This piece chooses a nightlight's colour by joining tracks on the underside of a circuit board as it turns. Depths are measured down from the board, radii from the axis of rotation.

- Tracks: a ring of three equal segments at radius 2.5 mm, and an unbroken return ring at 4.33 mm.
- Each turn must give six equal states: each segment alone, and each neighbouring pair.
- A 10 mm foam disc pushes up with 2 N when its top is 0.6 mm below the board.
- The gear that turns it has two opposite slots, 2.6 mm wide, with inner faces at radius 6.9 mm and outer faces at 7.75, from 2.7 to 4.7 mm deep. Its 12 mm rim reaches up to 1.5 mm below the board.
- 40 mA at 5 V, 1 rpm, years of use. We need 50,000 a year.

Two contacts 60° apart on three 120° segments touch one segment for 60°, then two for the next 60°, which gives the six equal states. The return contact lies opposite, at 4.33 mm. Since 2 × 2.5 cos 30° = 4.33, the foam's push is centred and each contact gets a third, 0.67 N.

The plate is phosphor bronze, 0.3 mm thick, because it takes the tabs' bends and conducts well enough for 40 mA. It is stamped in a progressive die and silver-plated for low contact resistance. The contacts are rounded dimples 0.3 mm high, so plate and dimples fill the 0.6 mm above the foam and the rest of the plate stays clear of the tracks.

Two tabs, 2.4 mm wide, bend down into the gear's slots. Their inner faces are 7.0 mm from the axis, 0.1 mm clear of the slots' faces, so they centre the plate and still let it rise on the foam. The inner bend radius is 0.9 mm, three thicknesses.

The part in build123d (millimetres):

```python
"""Contact plate. Silver-plated, with three shallow dimples: two wipe the colour segments, the third the return ring round them.

Built upward from the plate's underside, which lies on the foam 0.6 mm below the board. BOARD_Z and PLATE_Z are heights above the table on which the nightlight stands.
"""

import math
from build123d import *

CUT = Mode.SUBTRACT
UP = (Align.CENTER, Align.CENTER, Align.MIN)
AXIS = (0, 0)
DRAFT = 0.6  # degrees, on bosses, bores and other deep faces


def polar(radius, angle, origin=AXIS):
    return (origin[0] + radius * math.cos(math.radians(angle)), origin[1] + radius * math.sin(math.radians(angle)))


BOARD_Z = 8.3
PLATE_R, PLATE_T, PLATE_Z, PLATE_BEND, TAB_W, TAB_LENGTH = 6, 0.3, 7.7, 0.9, 2.4, 4.2
CONTACT_R, CONTACT_ANGLE, CONTACT_D, CONTACT_ROUND = 2.5, 30, 0.8, 0.25
COMMON_R = 2 * polar(CONTACT_R, CONTACT_ANGLE)[0]  # so each of the three contacts takes a third of the foam's force
CONTACTS = [polar(CONTACT_R, CONTACT_ANGLE), polar(CONTACT_R, -CONTACT_ANGLE), polar(COMMON_R, 180)]  # two colours and the return
CONTACT_H = BOARD_Z - PLATE_Z - PLATE_T
TAB_Y = 7.3


def lean(height, draft=DRAFT):
    return abs(height) * math.tan(math.radians(draft))


def boss(d, root, tip, places=(AXIS,), mode=Mode.ADD, draft=DRAFT):
    """Round bosses or cored holes, d across at the height root and narrowing toward the height tip."""
    radii = (d / 2, d / 2 - lean(tip - root, draft))[:: 1 if tip > root else -1]
    with Locations(*[(x, y, min(root, tip)) for x, y in places]):
        if draft:
            Cone(*radii, abs(tip - root), align=UP, mode=mode)
        else:
            Cylinder(d / 2, abs(tip - root), align=UP, mode=mode)


def plain(d, low, high, places=(AXIS,), mode=Mode.ADD):
    """Short or gripping rounds, which go without draft."""
    boss(d, low, high, places, mode, draft=0)


with BuildPart() as plate:
    with BuildSketch(Plane.YZ) as profile:
        with Locations((0, PLATE_T - TAB_LENGTH)):
            Rectangle(2 * TAB_Y, TAB_LENGTH, align=(Align.CENTER, Align.MIN))
            Rectangle(2 * (TAB_Y - PLATE_T), TAB_LENGTH - PLATE_T, align=(Align.CENTER, Align.MIN), mode=CUT)
        fillet(profile.vertices().group_by(Axis.Y)[1], PLATE_BEND)
        fillet(profile.vertices().group_by(Axis.Y)[-1], PLATE_BEND + PLATE_T)
    extrude(amount=TAB_W / 2, both=True)
    plain(2 * PLATE_R, 0, PLATE_T)
    boss(CONTACT_D + 2 * CONTACT_H, PLATE_T, PLATE_T + CONTACT_H, CONTACTS, draft=45)
    boss(CONTACT_D + 2 * CONTACT_H, 0, CONTACT_H, CONTACTS, CUT, draft=45)
    rims = [edge for edge in plate.edges().filter_by(GeomType.CIRCLE) if min(math.dist(tuple(edge.arc_center)[:2], place) for place in CONTACTS) < 0.01]
    fillet(rims, CONTACT_ROUND)

result = plate.part
```
